Please close the cable way in the roof of our robot cell: a round hole of 200 mm in a flat steel plate, with four M6 threads round it on a circle of 228, the first on the x axis. All motor cables go down through it, twelve leads in all.

They are held by a bought split cable entry, 58 x 147 and 17 high, which stands on top with its long side along y. Its centre must be at (66, 5) from the hole's centre. It needs an opening of 46 x 112 beneath it and four M5 x 20 screws at 32 x 130, of which it takes up 14 mm. Fitters work from above only. There is no load beyond the cables and a hand leaning on it. Dry hall, 60 a year.

The screws of the cable entry decide the thickness. Two of them lie more than 100 mm from the centre, so they stand over the roof plate, where a nut would have no room. All four are therefore threaded into the lid. At 8 mm it takes the 6 mm of screw that is left under the entry, seven turns of M5, and the tips don't reach the plate below.

The lid is a flat disc of S235, 250 across, which rests on a 25 mm rim round the hole. It is laser-cut with its opening and all holes, then tapped in a jig and painted. That needs no tool and no bending. The opening has 3 mm corners. Over 21 mm of lid remain between it and the nearest M6 hole, and that screw's head clears the entry by 14.

The part in CadQuery (millimetres):

```python
"""Roof lid."""

import math
import cadquery as cq

ROOF_LID_D = 250
ROOF_LID_T = 8
ROOF_LID_PCD = 228
ENTRY_AT = (66, 5)
ENTRY_CUT = (46, 112)
ENTRY_HOLES = (32, 130)
TABLE_CORNER = 3
CLEAR = {3: 3.4, 4: 4.5, 5: 5.5, 6: 6.6, 8: 9, 16: 17.5}


def circle_of(pcd, count, start=0.0):
    return [(pcd / 2 * math.cos(a), pcd / 2 * math.sin(a)) for a in (math.radians(start + 360 * k / count) for k in range(count))]


def corners(size, about=(0, 0)):
    return [(about[0] + sx * size[0] / 2, about[1] + sy * size[1] / 2) for sx in (-1, 1) for sy in (-1, 1)]


ROOF_LID_HOLES, ENTRY_SCREWS = circle_of(ROOF_LID_PCD, 4), corners(ENTRY_HOLES, ENTRY_AT)

entry = (
    cq.Workplane("XY")
    .center(*ENTRY_AT)
    .rect(*ENTRY_CUT)
    .extrude(ROOF_LID_T)
    .edges("|Z")
    .fillet(TABLE_CORNER)
)

lid = (
    cq.Workplane("XY")
    .circle(ROOF_LID_D / 2)
    .pushPoints(ROOF_LID_HOLES)
    .circle(CLEAR[6] / 2)
    .pushPoints(ENTRY_SCREWS)
    .circle(5 / 2)  # M5
    .extrude(ROOF_LID_T)
    .cut(entry)
)

result = lid
```
